This ring joins a robot's tool body to its last joint. Its seat for the joint's flange is the datum. That flange is 71.9 mm across, enters 5.5 mm deep and brings ten M3 screws on a 63 mm circle, every 30° except at 0° and 180°; they reach 5 mm below the seat. A radial M3 locating screw enters the flange at 0°, 2.5 mm above the seat. The tool body lies 5.5 mm below it: 75 mm outside, 56 mm inside, with twelve M2.5 threads on the same 63 mm circle, every 30° from 15°. Their screws go in from the joint's side and must not stand above the seat. The joint passes at most 50 N m, and wires with plugs come through the middle. It works among dust and splashes; 2,000 a year.

Two screw patterns share one circle, both put in from the joint's side, so the ring is a plate with a raised rim. I turn it from thick 6061-T6 tube with a 46 mm bore, which passes the plugs, and anodise it.

The plate is 5.5 mm thick. The M3 threads run right through it, and the screws' 5 mm in aluminium are 1.7 diameters. Between them lie twelve holes of 2.9 mm, countersunk so that the heads stay 0.2 mm below the seat. Neighbouring centres are 8.2 mm apart, enough for a 5.6 mm head beside a 3 mm thread. Twelve M2.5 at about 1.2 kN each grip with 12 × 1,200 × 0.15 × 0.0315 = 68 N m, over the 50 asked.

A 72 mm recess centres the joint's flange; its rim is 1.5 mm thick and has the hole for the locating screw. Below, a collar 1.5 mm high centres the ring in the tool body.

CAD program (OpenSCAD, mm):

```openscad
// Tool ring, drawn in the joint's frame: the seat lies at z = -60.5 and the tool body below it.

$fn = 96;
eps = 0.01;

FIT = 0.05;
RECESS = 5.5;  // a flange enters the next piece so far
LOCATING = 2.5;  // locating screw behind the flange's face
COUPLING_ANGLES = [for (a = [0:30:330]) if (a % 180 != 0) a];
CLEAR = 2.9;
SUNK_HEAD = 5.6;

reach = 102.5;
rim = 47.5;
neck_r = 37.5;
pilot_r = 36;
coupling_r = 31.5;
screw = 3;

land = rim - RECESS;  // the side face
face = land - reach;  // the output flange's face
mouth = face + RECESS;  // where the next piece's rim lies

TOOL_SEAM = -66;
TOOL_BORE_R = 23;
TOOL_ROOM_R = 28;
TOOL_SCREW_ANGLES = [15:30:345];


// Places on a bolt circle.
module circle_of(r, angles, z = 0) {
    for (a = angles)
        rotate([0, 0, a]) translate([r, 0, z]) children();
}

// A place on a round wall, with z pointing outward.
module radial(r, angle, z) {
    rotate([0, 0, angle]) translate([r, 0, z]) rotate([0, 90, 0]) children();
}

// What is machined from a piece that takes an output flange: rim, recess, ten threads and the locating screw's hole.
module coupling_cuts() {
    rotate_extrude($fn = 192)
        polygon([
            [0, face], [pilot_r, face],
            [pilot_r, mouth - 0.3], [pilot_r + 0.3 + eps, mouth + eps],
            [0, mouth + eps]
        ]);
    circle_of(coupling_r, COUPLING_ANGLES, TOOL_SEAM - eps)
        cylinder(d = screw, h = face - TOOL_SEAM + 2 * eps);
    radial(neck_r - 0.2, 0, face + LOCATING) {
        cylinder(r = 1.6, h = 8, center = true);
        // a flat of the spot face, not a corner, lies towards the rim
        rotate([0, 0, 180 / $fn]) cylinder(r = 3, h = 3);
    }
}

// Countersunk through hole, with the head's rim at z = 0.
module countersunk_hole() {
    sink = (SUNK_HEAD - CLEAR) / 2;
    translate([0, 0, -10]) cylinder(d = CLEAR, h = 10);
    translate([0, 0, -sink]) cylinder(d1 = CLEAR, d2 = SUNK_HEAD, h = sink);
    cylinder(d = SUNK_HEAD, h = 1);
}

module tool_ring() {
    room_r = TOOL_ROOM_R - FIT / 2;
    bottom = TOOL_SEAM - 1.5;
    difference() {
        rotate_extrude($fn = 192)
            polygon([
                [TOOL_BORE_R, bottom + 0.5], [TOOL_BORE_R + 0.5, bottom],
                [room_r - 0.4, bottom], [room_r, bottom + 0.4],
                [room_r, TOOL_SEAM],
                [neck_r - 0.3, TOOL_SEAM], [neck_r, TOOL_SEAM + 0.3],
                [neck_r, mouth], [TOOL_BORE_R, mouth]
            ]);
        coupling_cuts();
        circle_of(coupling_r, TOOL_SCREW_ANGLES, face - 0.2)
            countersunk_hole();
    }
}

tool_ring();
```
